One end of a toggle spring needs a seat that can rock. Datum: the centre of a round nose, 0.8 mm in radius and 10 mm long, on an acetal shuttle; its flanks fall away at 14° a side. Your part sits on that nose, rocks 38° each way in use and 45° when the valve is off the pump, and must not wander along it.

The spring is 15 mm outside, of 1.8 mm wire, and pushes with up to 109 N. At its far end another acetal cap rocks on a lever's edge, 14.2 to 17.2 mm from the datum. That cap takes 1.8 mm of the length. The spring must keep at least 11 mm.

The far cap has a bore facing you, 4.3 mm wide at its mouth and 4.1 mm at its floor. The bore runs from 2.2 to 9.8 mm from the lever's edge. Use it to keep the two caps in line. Greased; 6,000 a year.

Both neighbours are acetal, and acetal wears badly on itself, so this cap is PA6. It is a straight-pull moulding.

The spring sits on a 15 mm disc, 1.3 mm above the datum. At the shortest toggle that leaves 14.2 − 1.8 − 1.3 = 11.1 mm for the spring. An 11 mm spigot centres the coil with 0.2 mm of play a side.

Underneath, a round groove of 0.85 mm radius rides on the nose. It flares at 61° a side: 45° of rocking, 14° of flank and 2° to spare. Two small lugs hang over the nose's ends with 0.25 mm of play and stop the cap wandering.

A 4 mm stem reaches 11.6 mm from the datum into the far cap's bore. At the shortest length it clears the floor by about 0.4 mm. At the longest it is still 4 mm inside, so the caps cannot part or buckle.

CAD program (OpenSCAD, mm):

```openscad
// Shuttle cap.

$fn = 96;

SLIM = 0.55;  // degrees: draft of long cores and tall walls
THROW = 2.5;
RIB_L = 10;
RIB_FLANK = 14;
PIVOT_Y = 39;
TOP_Y = 9.7;
SEAT_Y = 24;
CAP_D = 15;
CAP_T = 1.3;
NOSE_D = 1.6;
STEM_D = 4;
STEM_L = 10.3;
STEM_R = 0.5;  // rounding of the stem's tip
WIRE = 1.8;
REST = 14.5;
eps = 0.01;

// For the lever's free end, PIVOT_Y from its pivot, standing `collar` mm to the side:
// the toggle's angle to the shuttle at the right end of its travel.
function toggle_at(collar) =
    let (
        lean = asin(collar / PIVOT_Y),
        x = (PIVOT_Y - TOP_Y) * sin(lean),
        y = PIVOT_Y - (PIVOT_Y - TOP_Y) * cos(lean)
    )
    atan2(THROW / 2 - x, SEAT_Y - y);

TILT = toggle_at(-REST);

function slope(length, angle) = length * tan(angle);

function arc(r, from, to, centre = [0, 0], steps = 24) =
    [for (i = [0:steps])
        let (a = from + (to - from) * i / steps)
        centre + r * [cos(a), sin(a)]];

// A V toward -y, whose tip is round about the origin.
module vee(radius, flank, depth) {
    apex = radius / sin(flank);
    foot = slope(apex + depth, flank);
    polygon(concat(
        [[foot, -depth]],
        arc(radius, flank, 180 - flank),
        [[-foot, -depth]]
    ));
}

guide = CAP_D / 2 - WIRE - 0.2;

module cap() {
    tip = [
        STEM_D / 2 - slope(STEM_L - STEM_R - 1.5, SLIM) - slope(1.5, SLIM) - STEM_R / cos(SLIM),
        CAP_T + STEM_L - STEM_R
    ];
    // the stem's draft runs from its foot, CAP_T + 1.5, to its top
    lean = atan2(slope(STEM_L, SLIM), STEM_L - 1.5);
    centre = [
        STEM_D / 2 - slope(STEM_L - 1.5 - STEM_R, lean) - STEM_R / cos(lean),
        tip[1]
    ];
    rotate_extrude()
        polygon(concat(
            [
                [0, 0],
                [CAP_D / 2, 0],
                [CAP_D / 2, CAP_T],
                [guide, CAP_T],
                [guide - 0.1, CAP_T + 1.5],
                [STEM_D / 2, CAP_T + 1.5]
            ],
            arc(STEM_R, lean, 90, centre),
            [[0, CAP_T + STEM_L]]
        ));
}

module rib() {
    rotate([90, 0, 0])
        linear_extrude(RIB_L + 3.6, center = true)
            polygon([
                [1.6, eps], [1.6, 0], [1.2, -1.5],
                [-1.2, -1.5], [-1.6, 0], [-1.6, eps]
            ]);
}

module groove() {
    rotate([90, 0, 0])
        linear_extrude(RIB_L + 0.5, center = true)
            vee(NOSE_D / 2 + 0.05, TILT + RIB_FLANK + 2, 2);
}

difference() {
    union() {
        cap();
        rib();
    }
    groove();
}
```
